Background: a rocking arm in an engine-driven fuel pump needs an axle that stays put for the life of the pump.
- The aluminium housing has a reamed 6.00 mm bore through both sides of a slot about 16 mm wide. Its outer faces are 55 mm apart.
- The arm's two cheeks, 2 mm thick and 13 mm apart over their outsides, turn on the axle in 6.12 mm holes.
- Up to 320 N across the axle, shared by the cheeks; up to 3,000 small swings a minute in engine oil.
- The axle must not turn or creep out. Its ends may stand up to 1 mm proud.
- 20,000 a year.

The cheeks bear on only 2 mm each and rock through a small angle, so the surface must resist wear. The pin is 16MnCr5, case-hardened to 60 HRC and ground centreless to 6.02 mm. That is a 0.02 mm press in the housing and 0.1 mm of play in the arm.

Strength is no issue. Each cheek loads the pin about 2.5 mm from the housing's wall: 160 x 2.5 / 21 = 19 MPa.

The ends are domed to a 4 mm radius in the header. The dome begins 0.87 mm inside each housing face, which leaves a ring of room where a punch can close the housing's metal over the pin. The pin is 56 mm long over the domes, 0.5 mm proud on each side. Both ends are the same, so it can go in either way round.

CAD program (FreeCAD, mm):

```python
"""Pivot pin."""

from math import asin, cos, sin, sqrt

import FreeCAD as App
import Part
from FreeCAD import Vector

PIN_D = 6
PIN_FIT = 0.02
PIN_CROWN = 4
PIN_PROUD = 0.5
PAD_Y = 27.5

r, end = (PIN_D + PIN_FIT) / 2, PAD_Y + PIN_PROUD
shoulder = end - PIN_CROWN + sqrt(PIN_CROWN**2 - r**2)

# Point halfway along the crown arc
half_angle = asin(r / PIN_CROWN) / 2
mid_x = PIN_CROWN * sin(half_angle)
mid_z = end - PIN_CROWN + PIN_CROWN * cos(half_angle)

top = Vector(0, 0, end)
top_shoulder = Vector(r, 0, shoulder)
bottom_shoulder = Vector(r, 0, -shoulder)
bottom = Vector(0, 0, -end)

profile = Part.Wire([
    Part.Arc(top, Vector(mid_x, 0, mid_z), top_shoulder).toShape(),
    Part.LineSegment(top_shoulder, bottom_shoulder).toShape(),
    Part.Arc(bottom_shoulder, Vector(mid_x, 0, -mid_z), bottom).toShape(),
    Part.LineSegment(bottom, top).toShape(),
])

result = Part.Face(profile).revolve(Vector(0, 0, 0), Vector(0, 0, 1), 360)
Part.show(result)
```
